A bolt guides the suspension spring of a robot's drive wheel. Its lower end needs a firm seat under the chassis.

Datum: the chassis underside as height 0; y rearward from the wheel's axis; x from the bolt's plane.

- Bolt: 8 mm diameter, its end face at y = 75.8, 7.1 mm below the chassis. It leans forward by 17° as it rises. The end has an M5 thread, 13 mm deep.
- Chassis: 5 mm steel with M5 threads at (±8, 118). Its opening for the bolt ends at y = 92.
- The wheel's arm moves above the seat and comes down on a 15 mm rubber ring round the bolt.
- The tyre's side is at x = 27; a cover lies 50 mm below the chassis.
- Load: spring and upper stop together pull the bolt up with at most 480 N.
- Wet floors.
- 600 a year.

The seat lies in front of the chassis edge and leans by 17°, while the threads lie behind that edge. A strip with one 17° bend joins the two: its rear half lies flat under the chassis, and its tongue stands square to the bolt.

The upward pull sets the thickness. From bolt to bend are 24 mm, so 480 N gives 11.6 N m. A strip 30 × 5 mm has a modulus of 125 mm³ and sees 93 MPa, against 235 for S235. At 3 mm it would be 258 MPa and would yield.

The width of 30 mm is twice the rubber ring's, and stays 12 mm from the tyre. The bend lies 7 mm behind the edge of the chassis opening, so the flat part bears on solid plate.

Three 5.5 mm holes take M5 screws, all driven from below: two into the chassis and one into the bolt. The strip is laser-cut and bent, and zinc all over protects it from wet floors.

CAD program (FreeCAD, mm):

```python
"""Spring foot. Screwed under the chassis; its tongue carries the spring's bolt.
Here z counts from the floor, so the chassis underside, the brief's height 0, lies at z = 72."""

import math
import FreeCAD as App
import Part
from FreeCAD import Vector

PLATE = 5
CHASSIS_Z = 72
WHEEL_R = 85
PIVOT = (-110, -45)
ARM_SLANT = 17
LUG_H = 12
STRUT_R = 185
BUFFER = (15, 6)
DROOP = 5.5
SPRING_FOOT_W, SPRING_FOOT_SCREWS = 30, [(-8, 118), (8, 118)]
CLEAR = {3: 3.4, 4: 4.5, 5: 5.5, 6: 6.6, 8: 9}


def tan(a):
    return math.tan(math.radians(a))


def on_top(points, z):
    return [App.Placement(Vector(x, y, z), App.Rotation()) for x, y in points]


def round_bend(shape, point, radius):
    """Rounds the edge across the sheet whose middle is the point."""
    edges = [e for e in shape.Edges if (e.CenterOfMass - point).Length < 0.01]
    return shape.makeFillet(radius, edges)


def drill(shape, places, d, depth):
    for place in places:
        hole = Part.makeCylinder(d / 2, depth + 2, Vector(0, 0, -depth - 1))
        shape = shape.cut(hole.transformed(place.toMatrix()))
    return shape


PIVOT_Z = WHEEL_R + PIVOT[1]
DROOP_GAP = round((STRUT_R + BUFFER[0] / 2) * tan(DROOP), 1)
SPRING_Z = BUFFER[1] + DROOP_GAP + LUG_H
STRUT = App.Placement(Vector(0, PIVOT[0], PIVOT_Z), App.Rotation(Vector(1, 0, 0), ARM_SLANT)) * App.Placement(
    Vector(0, STRUT_R, LUG_H / 2 - SPRING_Z), App.Rotation()
)

# The section of a bent sheet: the upper face runs through start, bend and tip, and the metal lies below.
start = Vector(0, SPRING_FOOT_SCREWS[0][1] + 10, CHASSIS_Z)
tip = STRUT.multVec(Vector(0, -12, 0))
bend = Vector(0, tip.y + (CHASSIS_Z - tip.z) / tan(ARM_SLANT), CHASSIS_Z)
start_below = start + Vector(0, 0, -PLATE)
bend_below = bend + Vector(0, PLATE * tan(ARM_SLANT / 2), -PLATE)
tip_below = STRUT.multVec(Vector(0, -12, -PLATE))

section = Part.makePolygon([start, bend, tip, tip_below, bend_below, start_below, start])
section.translate(Vector(-SPRING_FOOT_W / 2, 0, 0))
foot = Part.Face(section).extrude(Vector(SPRING_FOOT_W, 0, 0))
foot = round_bend(foot, bend, 2 * PLATE)
foot = round_bend(foot, bend_below, PLATE)
foot = foot.makeFillet(3, [e for e in foot.Edges if abs(e.Length - PLATE) < 0.01])
foot = drill(foot, [STRUT, *on_top(SPRING_FOOT_SCREWS, CHASSIS_Z)], CLEAR[5], PLATE)

result = foot
Part.show(result)
```
